Cables of 3.5, 2.5 and 2.5 mm pass through the middle of a robot's wrist joint, inside a hollow steel shaft that spins at up to about 3000 rpm, and this piece must keep them from ever touching it, in 60 robots a year. Measured from the open end of the slow output flange, the flange offers a 12.1 mm bore from 0 to 5 mm, the shaft's 14 mm bore runs from 6 to 64.5 mm, a small ball bearing in the shaft's pulley has a 12 mm bore from 65.5 to 69.5 mm, and the wall of a fixed hood, from 70.8 to 72.4 mm, has a 14 mm hole. The piece turns with the flange, slowly and by less than a full turn, while the cables twist and rub inside it.

A tube held only in the flange would reach some 60 mm into a fast shaft with 1 mm to spare, so I support both ends. It is bonded in the flange over 5 mm, with 0.07 mm all round for adhesive, and carried by the ball bearing at the far end.

The outside is 11.96 mm, which slides through the 12 mm bearing. A little adhesive then bonds the bearing's inner ring to the tube; left loose, the ring could be spun by the drag of the bearing's seals and wear into the phenolic. A wall of about 1 mm leaves a 10 mm bore for the three cables and keeps 1 mm of air to the shaft.

Wound phenolic tube is stiff at this wall and insulates if a sleeve wears through. It can be bought centreless ground, so the only cutting is a saw cut at each end. Tumbling then takes the edges off, since the cables rub there.

With a length of 71.8 mm it starts flush with the flange, stands 2.3 mm out of the bearing and ends inside the hood's hole, with 1 mm of air all round.

CAD program (OpenSCAD, mm):

```openscad
// J6 guard tube.

$fn = 96;

belt_width = 6;
belt_flange = 1;
pulley_w = belt_width + 1 + 2 * belt_flange;

guard_play = 0.04;  // a guard tube is bought centreless ground (h8), this much under its bearing's bore

// J6: its output face is z = 0, its pulley lies toward -z
pilot_h = 4;
guard_d = 12;  // the bore of the 6701 bearing in the pulley; it carries the guard tube's far end
belt_z = -61;
guard_out = 2.3;  // how far the guard tube stands out of the pulley

guard_wall = 1;
pulley_end = belt_z - pulley_w / 2;
guard_end = pulley_end - guard_out;
guard_length = pilot_h - guard_end;

// Keeps the cables off the fast shaft. It is held at both ends: bonded flush in the flange, and carried by the pulley's bearing.
// z = 0 is the end in the hood's hole; the top end lies flush with the flange's open end, from which the brief measures.
module guard_tube() {
    linear_extrude(guard_length)
        difference() {
            circle(d = guard_d - guard_play);
            circle(r = guard_d / 2 - guard_wall);
        }
}

guard_tube();
```
